Design the piece that joins a saltwater reel to the rod. Datum: the centre of the plane in which the lower ends of four spacers lie. M3 button head screws, with Ø5.7 mm heads, come up from below at ±11.5 mm along the rod and ±12 mm across it. Above the datum, the frame's belly hangs down to 2.8 mm from the plane.

Below is a tubular reel seat, anywhere from 22 to 28 mm in diameter. Its hoods slide over the last 12 mm of each end and take a foot 60 to 75 mm long and up to 20 mm wide. The screw heads must not touch the seat.

A 200 N line pull tips the reel forward with 14 Nm. Salt water stands in the seat for hours. 3,000 a year.

Bare metal that is rubbed by hoods and soaked in salt points to 316 stainless. One strip of 2.28 mm sheet is laser-cut, formed, tumbled and passivated.

Its middle is a saddle hollowed to 12 mm radius, which fits a 24 mm seat; larger ones rest on the rounded edges, and a 28 mm seat still passes between the screw heads. The saddle rises 2.5 mm above the flat wings, 0.3 mm short of the frame.

The wings, 33 mm across, hold the four 3.3 mm holes; these are wider than the sheet is thick, so they cut cleanly. Beyond them the foot narrows to tongues, 18 mm wide at the root and 12 mm at the tip, for an overall length of 68 mm.

When the reel tips, it rocks on the root of the front tongue, and the rear hood holds down the other tongue with 14,000 / (22 + 16) = 370 N, 6 mm from the root. That is 2.2 Nm, or about 140 MPa in the strip.

CAD program (OpenSCAD, mm):

```openscad
// Foot.

$fn = 96;

FOOT_SCREWS = [23, 24];
FOOT_T = 2.28;
FOOT_L = 68;
// hollow for a 24 mm reel seat; seats to 28 mm pass between the M3 button heads
SEAT_R = 12;
SADDLE_H = 2.5;
FOOT_SCREW = 3;

function arc(centre, r, from, to, steps) = [
    for (i = [0 : steps])
        let (a = from + (to - from) * i / steps)
            centre + r * [cos(a), sin(a)]
];

// One side of the strip, from -reach to reach, at a depth of thickness below its top.
function foot_curve(thickness, reach = 20) =
    let (
        r = SEAT_R + FOOT_T,
        blend = 1.5,
        centre = SADDLE_H - r,
        // the blends run from the wings at y = wing to the saddle, over the angle a
        wing = sqrt(pow(r + blend, 2) - pow(blend - centre, 2)),
        a = asin(wing / (r + blend)),
        saddle = arc([0, centre], r - thickness, 90 + a, 90 - a, 32)
    )
    concat(
        [[-reach, -thickness]],
        arc([-wing, blend], blend + thickness, -90, -90 + a, 16),
        [for (i = [1 : len(saddle) - 2]) saddle[i]],
        arc([wing, blend], blend + thickness, -90 - a, -90, 16),
        [[reach, -thickness]]
    );

// The foot's strip, seen along the rod: a saddle between two flat wings, whose top is z = 0.
module foot_section() {
    top = foot_curve(0);
    bottom = foot_curve(FOOT_T);
    rotate([90, 0, 90])
        linear_extrude(2 * FOOT_L, center = true)
            polygon(concat(top, [for (i = [len(bottom) - 1 : -1 : 0]) bottom[i]]));
}

module foot_outline() {
    x = FOOT_SCREWS[0] / 2 + 4.5;
    y = FOOT_SCREWS[1] / 2 + 4.5;
    end = FOOT_L / 2;
    // the tapered edges pass through (x, 9) and meet at mid-length, inside the plate
    peak = 6 + (9 - 6) * end / (end - x);

    translate([0, 0, -FOOT_T - 1])
        linear_extrude(FOOT_T + SADDLE_H + 2)
            offset(r = -2) offset(delta = 2)
                union() {
                    offset(r = 1) offset(delta = -1)
                        polygon([
                            [end, 6], [0, peak], [-end, 6],
                            [-end, -6], [0, -peak], [end, -6]
                        ]);
                    offset(r = 4) offset(delta = -4)
                        square([2 * x, 2 * y], center = true);
                }
}

module screw_holes() {
    for (x = [-1, 1], y = [-1, 1])
        translate([x * FOOT_SCREWS[0] / 2, y * FOOT_SCREWS[1] / 2, -FOOT_T - 1])
            cylinder(d = FOOT_SCREW + 0.3, h = FOOT_T + 2);
}

difference() {
    intersection() {
        foot_section();
        foot_outline();
    }
    screw_holes();
}
```
